- Needed: 3,000 a year of the body that brings reagent from a bottle up into a pump's valve block, and carries the seat of its check ball.
- Datum: the block's underside; up is positive.
- Port: 11 mm core bore to a flat floor at +19, threaded M12 x 1 up to +12. A sealing ring 7 x 2 lies on the floor and must end up 1.55 mm thick.
- Seat: a ceramic ring 8.08 mm across, 2.5 mm high, bore 3 mm, level with the body's upper end. The 5 mm ball lies on top of it.
- Below: a soft tube, 6 mm outside and 4 mm inside, which a nut with an M10 x 1 thread secures.
- Room: 12.7 mm round the axis, inside a bottle's neck.
- A common 11 mm socket tightens it.
- Load: 2.5 bar on the port pushes it out with 24 N.
- Dilute acids, alkali and ethanol; steam at 121 °C.

Reagent runs through the body, so it is ETFE, which bears the chemicals and the steam. It is injection moulded in a split mould that forms both outside threads, with a core from each end. The seat's socket is then bored to 8 mm, which holds the seat by 0.08 mm of interference.

A 16 mm flange seats on the block 17.45 mm below the nose. The port is 19 mm deep, so the sealing ring is left exactly 1.55 mm, however hard the valve is tightened. The M12 thread is 9 mm long.

Under the flange come a hexagon, 10.9 mm across flats for the 11 mm socket, and the M10 thread. The socket can pass over that thread, but it must be a deep one, as the hexagon ends 10.3 mm above the body's lower end. The tube goes 12 mm into a 5.92 mm bore, which is already a light press fit. The body ends in a tapered lip, 0.84 mm thick at its end, thin enough for the nut to close on the tube. Between tube and seat the passage is at least 4.6 mm wide.

The part in FreeCAD (millimetres):

```python
"""Suction valve, drawn upside down: z = 0 is its upper end, z runs downward, and the block's underside is at z = 17.45."""

import FreeCAD as App
import Part
from FreeCAD import Vector
from math import cos, radians, sin, tan

TIGHT = 0.08  # interference of press fits in plastics
STAND_FLOOR = 3
BOTTLE_H = 225
RIM = STAND_FLOOR + BOTTLE_H
COCK = RIM + 35  # FOOT, the block's underside, and SUCTION_FLOOR, the port's floor, count from this height
COLLAR_ROOF = 2.5
FOOT = RIM + COLLAR_ROOF - COCK
VALVE_M = 12
VALVE_PITCH = 1
SUCTION_FLOOR = -13.5
SUCTION_THREAD = 12
NOSE_D, SEAL_T = 10.6, 1.55  # O-ring 7 x 2 over the nose, as squeezed when the flange seats on the block
FLANGE_D, FLANGE_T, VALVE_HEX = 16, 2, 11  # the hexagon is for an 11 mm socket
SEAT_D = 8
SEAT_H = 2.5
SUCTION_L = 33.5
SUCTION_FLANGE = SUCTION_FLOOR - SEAL_T - FOOT
UNION_M = 10
UNION_FROM = 23.2
SUCTION_SHANK = SUCTION_FLANGE - SUCTION_THREAD + 1.5 * VALVE_PITCH
RELIEF = 1.5 * VALVE_PITCH
SUCTION_TUBE = (6, 1, 210, 30)
TUBE_GRIP = 12


def outline(*points):
    """A closed face through (u, v) in the XZ plane."""
    corners = [Vector(u, 0, v) for u, v in points]
    return Part.Face(Part.makePolygon(corners + corners[:1]))


def rod(d, start, end, draft=0.0):
    """A round post or bore from start to end, which widens by the draft."""
    start = Vector(*start)
    way = Vector(*end) - start
    if draft:
        return Part.makeCone(d / 2, d / 2 + way.Length * tan(radians(draft)), way.Length, start, way)
    return Part.makeCylinder(d / 2, way.Length, start, way)


def valve_shank(shank, flange, thick):
    """The outline of nose, thread, relief and flange."""
    return [(NOSE_D / 2, 0), (NOSE_D / 2, shank - 0.7), (VALVE_M / 2, shank), (VALVE_M / 2, flange - RELIEF), (NOSE_D / 2, flange - RELIEF + 0.7), (NOSE_D / 2, flange),
            (FLANGE_D / 2, flange), (FLANGE_D / 2, flange + thick - 0.2)]


def hexagon(start, end):
    r = (VALVE_HEX / 2 - 0.05) / cos(radians(30))
    corners = [Vector(r * cos(radians(a)), r * sin(radians(a)), start) for a in range(30, 390, 60)]
    return Part.Face(Part.makePolygon(corners + corners[:1])).extrude(Vector(0, 0, end - start))


profile = outline((SEAT_D / 2, 0), *valve_shank(SUCTION_SHANK, SUCTION_FLANGE, FLANGE_T), (UNION_M / 2, SUCTION_FLANGE + FLANGE_T), (UNION_M / 2, SUCTION_L - 4),
                  (4.4, SUCTION_L - 3.6), (3.8, SUCTION_L), (0, SUCTION_L), (0, SEAT_H), (SEAT_D / 2, SEAT_H))
valve = profile.revolve(Vector(0, 0, 0), Vector(0, 0, 1), 360)
valve = valve.fuse(hexagon(SUCTION_FLANGE + 1, UNION_FROM)).removeSplitter()
valve = valve.cut(rod(4.6, (0, 0, SUCTION_L - TUBE_GRIP), (0, 0, 0), 1.3))
valve = valve.cut(rod(SUCTION_TUBE[0] - TIGHT, (0, 0, SUCTION_L - TUBE_GRIP), (0, 0, SUCTION_L)))

result = valve.removeSplitter()
Part.show(result)
```
